- Long side of a palletizing robot's base; two per base, 240 a year.
- Datum: middle of the rail's top face. The frame's corner centrelines are 1360 mm apart along the rail. The end rails take whatever section you choose.
- A 100 x 100 x 5 mm leg stands under each corner, centred on it.
- A plate carrying the robot lies on top, 400 mm long, its middle 60 mm to one side of the datum.
- Peak load there: 7 kN downward. Sag at most 0.2 mm, or the robot's hand wanders.
- Panels below start 185 mm under the top face.
- Two M5 earth points are needed, one outside and one inside the frame, 80 mm from the datum and 120 mm down.
- Indoors, washed floors.

Sag decides the section. A 100 x 180 x 5 mm tube on edge has about 11.3 million mm⁴, so 7 kN over 1360 mm bends it by 0.16 mm, at 19 MPa. A 100 x 100 x 5 tube would bend four times as far. The 180 mm depth still clears the panels.

It is S235 hollow section, sawn at 45° at both ends: 1460 mm long outside and 1260 mm inside. The mitres close the corner without end caps and give a weld all round.

The 5 mm wall holds six turns of an M5 thread, so both earth screws go straight into it. Welding closes the tube but for these two small threads, so a 7 mm vent near each end lets hot air out freely. It opens downward into the leg, where washing water can't reach it.

CAD program (build123d, mm):

```python
"""Long rail. The origin is in the middle of the tube, 90 mm under the datum on its top face; -y is the frame's outside."""

import math
from build123d import *

BASE_LONG = 1460
BASE_WIDE = 540
RAIL = (100, 180, 5)
LEG = (100, 100, 5)
VENT = 7


def both(size):
    """The two places, size apart, either side of the middle."""
    return -size / 2, size / 2


INWARD = Plane((0, 0, 0), x_dir=(-1, 0, 0), z_dir=(0, 1, 0)).location  # x runs left, y up, z away from the viewer
FACING = Plane.XZ.location  # x runs right, y up, z toward the viewer
ALONG = {"x": (0, 90, 0), "y": (90, 0, 0), "z": (0, 0, 0)}


def pierce(d, axis, *points, reach=12):
    """Cuts holes through the wall that lies at each point."""
    with Locations(*points):
        Cylinder(d / 2, reach, rotation=ALONG[axis], mode=Mode.SUBTRACT)


def box_tube(section, start, end, plane=Plane.XY, mitre=0, bevel=0):
    """A hollow section along the plane's normal. Both ends may be mitred, the far one bevelled."""
    w, h, wall = section
    lean, slope = math.tan(math.radians(mitre)), math.tan(math.radians(bevel))
    with BuildPart() as tube:
        with BuildSketch(plane.offset(start - w)):
            RectangleRounded(w, h, 2 * wall)
            RectangleRounded(w - 2 * wall, h - 2 * wall, wall, mode=Mode.SUBTRACT)
        extrude(amount=end - start + 2 * w)
        split(bisect_by=Plane(plane.z_dir * start, z_dir=plane.z_dir - plane.x_dir * lean), keep=Keep.TOP)
        split(bisect_by=Plane(plane.z_dir * end, z_dir=plane.z_dir + plane.x_dir * lean - plane.y_dir * slope), keep=Keep.BOTTOM)
    return tube.part


LEGS_APART = (BASE_LONG - LEG[0], BASE_WIDE - LEG[1])
EARTH_SCREWS = [Pos(-80, 0, -30) * side * Pos(0, 0, RAIL[0] / 2) for side in (FACING, INWARD)]  # outside for the site's earth, inside for the controller's and the cabinet's

with BuildPart() as rail:
    add(box_tube(RAIL, *both(LEGS_APART[0]), Plane.YZ, mitre=45))
    pierce(VENT, "z", *[(x, -15, -RAIL[1] / 2) for x in both(LEGS_APART[0] - 40)])
    pierce(5, "y", *[at.position for at in EARTH_SCREWS])

result = rail.part
```
